- Fixes a telescopic stage's top plate to one of the stage's side walls, from inside.
- Datum: the inner corner of front and side wall, at the stage's top end; distances run rearward and down.
- Top plate: underside level with the stage's end.
- Side wall: M5 screw holes 8 mm rearward, 15 and 79 mm down; a shim of 0.3 to 1.2 mm goes between.
- Ball block: 39 to 73 mm rearward, from 24 mm down when the stage is lowered.
- Mast tube: its side is 29.6 mm from the wall.
- Load: the carriage pushes up under the top plate, 25 mm ahead of the corner, with at most 820 N per lug.
- Damp, gritty.
- 600 a year.

The push acts 33 mm ahead of the screws, so the lug is turned as well as lifted: 820 × 0.033 = 27 N m. Screws 64 mm apart answer that with 420 N each, besides 410 N of lift, about 590 N together. On an M5 that is some 40 MPa.

The lug carries the threads, because no spanner gets behind it. Plate of 6.35 mm S235 gives 1.3 diameters of thread and welds to the top plate. It is laser-cut, then tapped.

At the top it is 37 mm wide, for weld length. It tapers to 16 mm at the foot, 91 mm down, so its rear edge leaves the ball block free. It starts 1 mm behind the front wall, so the side wall alone locates it.

The model, in CadQuery:

```python
"""Head lug, in side view: x runs forward and y up, and the brief's corner lies at (STAGE_INSIDE, STAGE_TOP)."""

import cadquery as cq

T_BACK = 6.35
STAGE_FRONT = 122
STAGE_WEB = 4
STAGE_TOP = 1925
STAGE_INSIDE = STAGE_FRONT - STAGE_WEB
HEAD_SCREWS = [(110, 1846), (110, 1910)]


lug = (
    cq.Workplane("XY")
    .polyline([
        (STAGE_INSIDE - 1, STAGE_TOP),
        (80, STAGE_TOP),
        (101, HEAD_SCREWS[0][1] - 12),
        (STAGE_INSIDE - 1, HEAD_SCREWS[0][1] - 12),
    ])
    .close()
    .extrude(T_BACK)
    .edges("|Z").edges("<Y").fillet(4)
    .faces(">Z").workplane(origin=(0, 0, 0))
    .pushPoints(HEAD_SCREWS)
    .hole(2 * 2.5)
)

result = lug
```
